- Side wall of a humanoid robot's chest, left and right; two a year.
- Datum: the chest floor's underside, with y to the rear from the body's middle.
- Mates with the edges of two 8 mm plates, the floor (z 0 to 8) and a shelf (z 114 to 122). Both run from y = -125 to 95 and have M4 threads in their edges at y = -105, -15 and 75, at z = 4 and 118.
- On the right side it carries a charging socket, 36 x 20 mm, centred at y = -82, z = 11.5, with two M3 screws 26 mm apart along y.
- Load: the robot hangs from a hoist by the shelf. Take the full 785 N on one wall as the worst case.
- People must reach and see the batteries and wiring inside.
- Indoors, handled daily.

A flat wall with through features only is laser work: 3 mm 6061 plate, black anodised against handling.

The plate covers the floor and shelf edges fully, 220 x 122 mm, with six 4.5 mm holes for the M4 screws. Three windows, 88 mm high with 8 mm corners, open the chest to hands and eyes. The four uprights left between them are 13, 10, 10 and 13 mm wide. Together that is 46 x 3 = 138 mm², so even 785 N on one wall pulls them with under 6 MPa on average. The strips above and below the windows work harder, because the middle screws sit over a window and bend them. A third of the load, 262 N, at the middle of the 58 mm span gives at most 262 x 58 / 4 = 3800 N mm. The lower strip, 16 mm deep less its screw hole, has a section modulus of 73 mm³, so it sees about 52 MPa. 6061-T6 yields at about 240 MPa.

The socket's two holes are tapped M3 straight into the plate, six turns each, in the strip below the front window. Every feature goes right through, so the same plate serves the other side when turned over. The two spare threads there do no harm.

The part in FreeCAD (millimetres):

```python
"""Chest side. x to the rear, y up."""

import FreeCAD as App
import Part
from FreeCAD import Vector

CLEARANCE = {2: 2.4, 2.5: 2.9, 3: 3.4, 4: 4.5, 5: 5.5, 6: 6.6, 8: 9}  # ISO 273


def both(*points):
    """Each point and its mirror image across x = 0."""
    return [(side * x, y) for x, y in points for side in (1, -1)]


def around(centre, points):
    return [(centre[0] + x, centre[1] + y) for x, y in points]


def bore(d, start, end, at):
    return [Part.makeCylinder(d / 2, end - start, Vector(x, y, start)) for x, y in at]


def box(x0, x1, y0, y1, radius, start, end):
    """A block with its upright edges rounded."""
    block = Part.makeBox(x1 - x0, y1 - y0, end - start, Vector(x0, y0, start))
    upright = [e for e in block.Edges if e.BoundBox.ZLength > (end - start) / 2]
    return block.makeFillet(radius, upright)


CHEST_FRONT = -125
CHEST_REAR = 95
CHEST_WALL = 3
SHELF = (114, 122)
SIDE_SCREWS = (-105, -15, 75)
INLET_AT = (-82, 11.5)
INLET_SCREWS = both((13, 0))

plate = box(CHEST_FRONT, CHEST_REAR, 0, SHELF[1], 1, 0, CHEST_WALL)
for y0, y1 in ((-112, -52), (-42, 16), (26, 82)):
    plate = plate.cut(box(y0, y1, 16, 104, 8, 0, CHEST_WALL))
plate = plate.cut(bore(CLEARANCE[4], 0, CHEST_WALL, [(y, z) for y in SIDE_SCREWS for z in (4, sum(SHELF) / 2)]))
plate = plate.cut(bore(3, 0, CHEST_WALL, around(INLET_AT, INLET_SCREWS)))

result = plate
Part.show(result)
```
